- One sits on each end of a toy robot's crankshaft and swings a leg. The two must stand half a turn apart.
- Distances run outward from the face of the gearbox's boss.
- Shaft: 3 mm hardened steel, ending at 3.5. From 0.5 outward it has a flat, 1.1 mm from the axis. The flats at both ends face the same way.
- Leg lever: from 4.5 to 6.5, with an upright slot 3.6 mm wide. The throw is 1.2 mm.
- Load: 69 N across the pin when a child forces the leg; far less in walking, at 114 rpm.
- Assembly is by one straight push, with no setting of angles.
- 200,000 a year.

A child's push of 69 N lands on a press fit 3.4 mm deep. An acetal crank would creep and work loose there, so this is die-cast zinc, tumbled.

The D-shaped bore is 2.98 mm and grips the shaft. The push ends when the shaft meets the bore's floor. The pin's throw runs parallel to the flat, at right angles to the way the flat faces. Turned end for end, the same casting therefore puts its pin on the opposite side, and one part serves both legs.

The pin is 3.4 mm, which leaves 0.2 mm of play in the slot. With the throw it reaches 1.2 + 1.7 = 2.9 mm from the axis, just inside the 6 mm body, so it is backed all round. Its root sees 69 x 1.1 / 3.86 = 20 MPa.

The body stops 0.1 mm short of boss and lever. The pin's tip is chamfered to find the slot.

The model, in OpenSCAD:

```openscad
/* Crank. It is pressed on until the shaft's end meets the floor of its D bore.
x runs outward from the middle of the crankshaft, so the face of the gearbox's boss lies at 7.5. */

$fn = 96;

DRAFT = 1;
GAP = 0.1;  // between pieces that lie on each other
CRANKSHAFT_D = 3;
SNUG = -0.02;
THROW = 1.2;
THRUST_X = 7.5;  // the face of the gearbox's boss
CRANKSHAFT_L = 22;
FLAT_X = 8;
FLAT_Y = 1.1;  // the crankshaft's two flats face the same way and set the cranks half a turn apart
CRANK_D = 6;
CRANK_PIN_D = 3.4;
LEVER_X = [12, 14];
eps = 0.01;

// A body of revolution from its profile (radius, place along x).
module turned(profile, at = [0, 0]) {
    translate([0, at[0], at[1]])
        rotate([0, 90, 0])
            rotate_extrude()
                polygon(profile);
}

// A boss toward -x, of diameter d at its end, wider toward its start by the draft.
module boss(d, start, end, draft) {
    root = d / 2 + (start - end) * tan(draft);
    turned([[0, end], [d / 2, end], [root, start], [0, start]]);
}

// A peg toward +x; lead chamfers the end.
module peg(d, at, start, end, lead) {
    turned([[0, start], [d / 2, start], [d / 2, end - lead], [d / 2 - lead, end], [0, end]], at);
}

// A hole toward +x, of diameter d, with a lead-in at its mouth.
module blind_bore(d, mouth, floor_x, lead) {
    r = d / 2;
    turned([[0, mouth - eps], [r + lead, mouth - eps], [r, mouth + 1.5 * lead], [r, floor_x], [0, floor_x]]);
}

module flat() {
    translate([0, 0, -2])
        linear_extrude(4)
            polygon([[FLAT_X + 0.1, 2], [FLAT_X + 0.6, FLAT_Y], [CRANKSHAFT_L, FLAT_Y], [CRANKSHAFT_L, 2]]);
}

module crank() {
    difference() {
        union() {
            boss(CRANK_D, LEVER_X[0] - GAP, THRUST_X + GAP, DRAFT);
            peg(CRANK_PIN_D, [0, THROW], LEVER_X[0] - GAP - eps, LEVER_X[1], 0.4);
        }
        difference() {
            blind_bore(CRANKSHAFT_D + SNUG, THRUST_X + GAP, CRANKSHAFT_L / 2, 0.2);
            flat();
        }
    }
}

crank();
```
